- Hangs a two-inlet hotend under a filament feeder.
- Datum: midpoint between the two filament paths, on the feeder's flat outlet face; z toward the carriage.
- Feeder: M3 threads at x ±19, z 0, in lugs 8 mm square. The outlet face must be met flat.
- Paths: x ±9, z 0, each in a 4 mm tube that passes through.
- Hotend top: 30 mm along x, 18 mm along z, centred at z 3. M3 threads at x ±8.5, z 9 and at x 0, z −3.
- Fan: 30 x 30 x 10 mm, on either long side of the hotend, flush with its top.
- Load: a blocked nozzle pulls the hotend away with 104 N, on one path at a time.
- Air at 45 °C.
- Quantity: 1,000 a year, with no mould.

A flat plate does this job, and at this quantity laser-sintered PA12 gives its recesses and clearance holes in one go.

The hotend's screws go in from the feeder's side. They must be low-head screws (DIN 7984), whose 2 mm heads sink into counterbores 2.3 mm deep, so the plate still lies flat on the outlet face. An ordinary M3 cap head is 3 mm high and would stand 0.7 mm proud. A channel 30.4 mm wide and 1.5 mm deep squares the hotend to the paths. It runs out at both long sides, because the plate is 23 mm deep and would otherwise hit a fan that is flush with the hotend's top.

The plate is 7 mm thick, or 5.5 mm in the channel. With 104 N on one path, the bending moment there is 104 x 28 x 10 / 38 = 766 N·mm. The section left between the holes is 12.4 x 5.5 mm, which gives about 12 MPa. The tube holes are 4.4 mm, so the tubes pass freely.

The model, in FreeCAD:

```python
"""Hotend mount.

The origin is on the feeder's outlet face, 4.55 mm from the brief's datum toward the carriage, so the paths lie at z = PATH_Z. y points away from the feeder.
"""

import FreeCAD as App
import Part
from FreeCAD import Vector

M3_CLEAR = 3.4
BOLT_HEAD = 2
PATH_X = 9
FILAMENT_D = 1.75
TUBE_D = 4
BITE = 0.125
GROOVE_D = 7.6
CENTRES = GROOVE_D + FILAMENT_D - 2 * BITE  # between the axes of the feeder's two wheels, which bite into the filament from both sides
PATH_Z = -CENTRES / 2
PLAY = 0.3
SINK_W, SINK_Z, SINK_SEAT = 30, PATH_Z + 3, 1.5
SINK_HOLES = [(-8.5, SINK_Z + 6), (8.5, SINK_Z + 6), (0, SINK_Z - 6)]
MOUNT_X = 19
MOUNT_T = 7
MOUNT_H = 23
LUG = 8


def bore(x, z, diameter, depth=MOUNT_T):
    return Part.makeCylinder(diameter / 2, depth, Vector(x, 0, z), Vector(0, 1, 0))


width = 2 * MOUNT_X + LUG
bottom = SINK_Z - MOUNT_H / 2
mount = Part.makeBox(width, MOUNT_T, MOUNT_H, Vector(-width / 2, 0, bottom))
mount = mount.makeFillet(2, [e for e in mount.Edges if abs(e.Curve.Direction.y) > 0.99])

# seat that squares the heat sink to the paths, open on both long sides for its 30 x 30 fan
seat_w = SINK_W + 0.4
seat = Part.makeBox(seat_w, 2 * SINK_SEAT, MOUNT_H, Vector(-seat_w / 2, MOUNT_T - SINK_SEAT, bottom))
mount = mount.cut(seat)

holes = []
for x, z in SINK_HOLES:  # the hotend's own screws go in from behind
    holes.append(bore(x, z, M3_CLEAR))
    holes.append(bore(x, z, 2 * 3.1, BOLT_HEAD + PLAY))
for side in (-1, 1):
    holes.append(bore(side * PATH_X, PATH_Z, TUBE_D + 2 * 0.2))
    holes.append(bore(side * MOUNT_X, PATH_Z, M3_CLEAR))
mount = mount.cut(holes)

result = mount
Part.show(result)
```
